Inside a wall-mounted car charger, the incoming 400 V supply cable must be gripped so that a pull on it does not reach the terminals. The cable, 12 to 18 mm thick, lies across the edge of a rib, 1.9 mm wide there, between two screw bosses whose centres are 26 mm apart. With the rib's edge as datum, the bosses end 11 mm above it; they are 7.2 mm across there, with pilot holes 24 mm deep for 3.5 mm thread-forming screws. The part presses the cable on to the rib and is fitted by an electrician on site. It sits in a dry, closed housing at -30 to 55 °C, one to a station, for 20,000 stations a year.

One bar has to serve every cable from 12 to 18 mm. It is flat, so it needs no matching curve and can be fitted either way round.

On the thinnest cable it bears 1 mm before it would touch the bosses, which end 11 mm above the rib. On the thickest it stands 7 mm above them, and a 22 mm screw still holds 22 - 4 - 7 = 11 mm deep.

The bar is 38 × 14 × 4 mm. If the screws press the cable with 300 N, my assumption, the bending stress at mid-span is (300 × 26 / 4) / (14 × 4² / 6) = 52 MPa. Glass-filled polyamide carries that, and the flame-rated grade suits a place beside mains wiring.

The holes taper from 4.2 to about 4.1 mm. Their play round the 3.5 mm screws lets the bar tip while one side is tightened before the other. It is injection moulded, parted at the face that bears on the cable, with 1° of draft.

The model, in FreeCAD:

```python
"""Cable clamp. Z = 0 is the face that bears on the cable. With no cable under it, the bar
lies on the bosses, so that Z = 0 is then 11 mm above the rib's edge."""

import math

import FreeCAD as App
import Part
from FreeCAD import Vector

DRAFT = 1
GRIP_T = 4
GRIP_HOLES = [(0, -13), (0, 13)]
CLEAR = 3.9


def rounded_rectangle(width, length, radius, z):
    x, y = width / 2, length / 2
    cx, cy = x - radius, y - radius
    up = Vector(0, 0, 1)
    return Part.Wire([
        Part.makeLine(Vector(-cx, -y, z), Vector(cx, -y, z)),
        Part.makeCircle(radius, Vector(cx, -cy, z), up, 270, 360),
        Part.makeLine(Vector(x, -cy, z), Vector(x, cy, z)),
        Part.makeCircle(radius, Vector(cx, cy, z), up, 0, 90),
        Part.makeLine(Vector(cx, y, z), Vector(-cx, y, z)),
        Part.makeCircle(radius, Vector(-cx, cy, z), up, 90, 180),
        Part.makeLine(Vector(-x, cy, z), Vector(-x, -cy, z)),
        Part.makeCircle(radius, Vector(-cx, -cy, z), up, 180, 270),
    ])


def pad(width, length, radius, start, end, draft=DRAFT):
    """A rounded rectangle at Z = start, extruded to Z = end and narrowing by its draft."""
    inset = (end - start) * math.tan(math.radians(draft))
    bottom = rounded_rectangle(width, length, radius, start)
    top = rounded_rectangle(width - 2 * inset, length - 2 * inset, radius - inset, end)
    return Part.makeLoft([bottom, top], True, True)


def rounds(places, d, start, end, draft=DRAFT):
    """Tapered round plugs, which cut the screw holes."""
    height = end - start
    inset = height * math.tan(math.radians(draft))
    return [Part.makeCone(d / 2, d / 2 - inset, height, Vector(x, y, start)) for x, y in places]


bar = pad(14, 2 * GRIP_HOLES[1][1] + 12, 4, 0, GRIP_T)
bar = bar.cut(rounds(GRIP_HOLES, CLEAR + 0.3, 0, GRIP_T))

result = bar
Part.show(result)
```
